Dirt that a floor robot's suction mouth misses must not pass on under the body. We want a wiper right behind the mouth to stop it.

From the floor up: the robot's bottom plate lies between z = 8 and z = 10 and has a slot 60.4 long and 1.6 wide for this part. There is free space above the plate for at least 3 mm, and the body is still open from above when this part is fitted. The mouth in front is 50 wide. The wiper drags over tiles and wood at 0.16 m/s, sometimes backwards, meets crumbs and grit, and must hardly slow the robot, whose wheels pull with only about 1 N. It must not mark floors. One per robot, 100,000 a year.

A soft blade that bends both ways is needed, and its section is the same all along. So it is extruded in silicone and cut to 60 mm, which needs only a die and no mould. Silicone stays flexible and does not mark floors.

The blade hangs 8 mm down and just touches the floor. It is 1.2 mm thick below its shoulder and thins to 0.8 mm at the tip, so it yields to crumbs and takes little of the 1 N that the wheels can pull. At 60 mm it covers the 50 mm mouth with 5 mm to spare at each end.

It holds itself without glue. It goes in from above, blade first, and is pulled down by the blade until its barb, the tapered shoulder 2.6 mm wide, has squeezed through the 1.6 mm slot and spreads below the plate. A head 4.8 mm wide stops it above, and the neck between them fills the slot.

The model, in OpenSCAD:

```openscad
// Floor lip. Its barb is pulled through the slot behind the suction mouth.

$fn = 96;

WALL = 2;
UNDER_Z = 8;
FLOOR_Z = UNDER_Z + WALL;
LIP_L = 60;
LIP_T = 1.6;
LIP_SECTION = [
    [-2.4, FLOOR_Z + 1.4], [-2.4, FLOOR_Z], [-LIP_T / 2, FLOOR_Z], [-LIP_T / 2, UNDER_Z],
    [-1.3, UNDER_Z], [-0.6, UNDER_Z - 1.4], [-0.6, 0],
    [0.2, 0], [0.6, UNDER_Z - 1.4], [1.3, UNDER_Z],
    [LIP_T / 2, UNDER_Z], [LIP_T / 2, FLOOR_Z], [2.4, FLOOR_Z], [2.4, FLOOR_Z + 1.4]
];

module lip() {
    rotate([90, 0, 90])
        linear_extrude(height = LIP_L, center = true)
            polygon(LIP_SECTION);
}

lip();
```
